This piece joins a motor to a gearbox and keeps their gears in mesh. Datum: the motor axis and the gearbox joint, with distances toward the motor.

- Gearbox: 116 mm H7 bore with a lobe of 25 mm radius, 57 mm below the axis, to be covered. Eight M8 threads: six on a 71 mm radius at −22.5 to 202.5 degrees in steps of 45, two at ±45 across and 58 down. The face has room for a 145 mm square, with a bay below it 72 wide and reaching 90 below the axis; round that bay the housing stands 8.5 mm proud. A 0.5 mm gasket seals the joint; the datum is its motor side.
- Motor: 180 mm square flange, to stand at 30 mm. Spigot 110 mm, 8 long, with an O-ring round it that seals in the adapter. Nose 74 mm across, reaching 56 mm ahead of the flange. Four M8 screws on a 154 mm square.

The motor weighs about 30 kg, centred some 200 mm behind its flange, and reacts 93 N m in a jam. Oil inside, splashes outside. Make 400 a year.

The motor's weight gives 30 × 9.81 × (0.2 + 0.03) = 68 N m of bending at the gearbox joint, and the two spigots must run true to keep the mesh. Cast iron is stiff and turns well. Both faces and spigots are turned after sand casting.

A neck 145 square and 12 long fits the gearbox face; a round lobe of 32 radius on it covers the lower opening. Behind it, a plate 180 square and 18 thick matches the motor. The gearbox spigot is 4.5 long with 0.05 of clearance. The bore is left as cast, 101 mm at its narrowest, and passes the motor's nose; the 110 seat is 9 deep, so the flange seats before the spigot touches bottom.

The eight gearbox screws are sunk in 18 mm counterbores until 9 mm of iron is left under the heads, which keeps them below the motor's flange. The six on the 71 mm radius break into the neck's sides as small notches.

CAD program (CadQuery, mm):

```python
"""Adapter."""

import math
import cadquery as cq

MOTOR_Z = 122
LAY_Z = 65
FIRST_CENTRES = MOTOR_Z - LAY_Z
SLIP = 0.05
LEAD = 0.8  # lead-in chamfer
DRAFT = 1
CLEAR = {3: 3.4, 4: 4.5, 5: 5.5, 6: 6.6, 8: 9}
INPUT_BORE = 116
ADAPTER_SCREWS = [(71 * math.cos(math.radians(a)), 71 * math.sin(math.radians(a))) for a in (-22.5, 22.5, 67.5, 112.5, 157.5, 202.5)] + [(-45, -58), (45, -58)]
ALU_STOCK = 2
FLANGE, NECK, NECK_L, PLATE_L, LOBE_R, ADAPTER_SPIGOT_L, ADAPTER_CORE_D = 180, 145, 12, 18, 32, 4.5, 100
ADAPTER_SINK_D, ADAPTER_GRIP = 18, 9  # the counterbores open as small notches in the neck
MOTOR_SPIGOT_D, MOTOR_SPIGOT_L, MOTOR_BOLTS = 110, 8, 154


def corners(x, y=None):
    return [(a * x, b * (y or x)) for a, b in ((1, 1), (-1, 1), (-1, -1), (1, -1))]


def turned(profile):
    """The solid of an outline of (radius, z) points, revolved about z."""
    return cq.Workplane("XZ").polyline(profile).close().revolve(360, (0, 0, 0), (0, 1, 0))


def hollow(outside, inside):
    return turned(outside + inside[::-1])


def rounded_square(side):
    return cq.Sketch().rect(side, side).vertices().fillet(3)


def adapter_casting():
    rear = NECK_L + PLATE_L + ALU_STOCK
    bottom = -ADAPTER_SPIGOT_L - ALU_STOCK
    flange = (
        cq.Workplane("XY", origin=(0, 0, rear))
        .placeSketch(rounded_square(FLANGE))
        .extrude(NECK_L - rear, taper=DRAFT)
    )
    neck = (
        cq.Workplane("XY", origin=(0, 0, NECK_L))
        .placeSketch(rounded_square(NECK))
        .extrude(-NECK_L - ALU_STOCK, taper=DRAFT)
    )
    lobe = (  # closes the housing's keyhole
        cq.Workplane("XY", origin=(0, -FIRST_CENTRES, NECK_L))
        .circle(LOBE_R)
        .extrude(-NECK_L - ALU_STOCK, taper=DRAFT)
    )
    spigot_r = INPUT_BORE / 2 + ALU_STOCK
    spigot = turned([(0, bottom), (spigot_r, bottom), (spigot_r + 0.5, -ALU_STOCK), (0, -ALU_STOCK)])
    core = turned([(0, bottom), (ADAPTER_CORE_D / 2 + 1.5, bottom), (ADAPTER_CORE_D / 2, rear), (0, rear)])
    return flange.union(neck).union(lobe).union(spigot).cut(core)


def adapter_profile():
    """What the lathe leaves of the adapter, as (outside, inside)."""
    spigot, seat, rear, far = (INPUT_BORE - SLIP) / 2, MOTOR_SPIGOT_D / 2, NECK_L + PLATE_L, FLANGE * 0.72
    outside = [(spigot - LEAD, -ADAPTER_SPIGOT_L), (spigot, LEAD - ADAPTER_SPIGOT_L), (spigot, 0), (far, 0), (far, rear)]
    floor = rear - MOTOR_SPIGOT_L - 1
    return outside, [(45, -ADAPTER_SPIGOT_L), (45, floor), (seat, floor), (seat, rear - 1.6), (seat + 0.6, rear)]


adapter = (
    adapter_casting()
    .intersect(hollow(*adapter_profile()))
    .copyWorkplane(cq.Workplane("XY", origin=(0, 0, NECK_L + PLATE_L)))
    .pushPoints(ADAPTER_SCREWS)
    .cboreHole(CLEAR[8], ADAPTER_SINK_D, NECK_L + PLATE_L - ADAPTER_GRIP)
    .pushPoints(corners(MOTOR_BOLTS / 2))
    .hole(8, PLATE_L + 1)
)

result = adapter
```
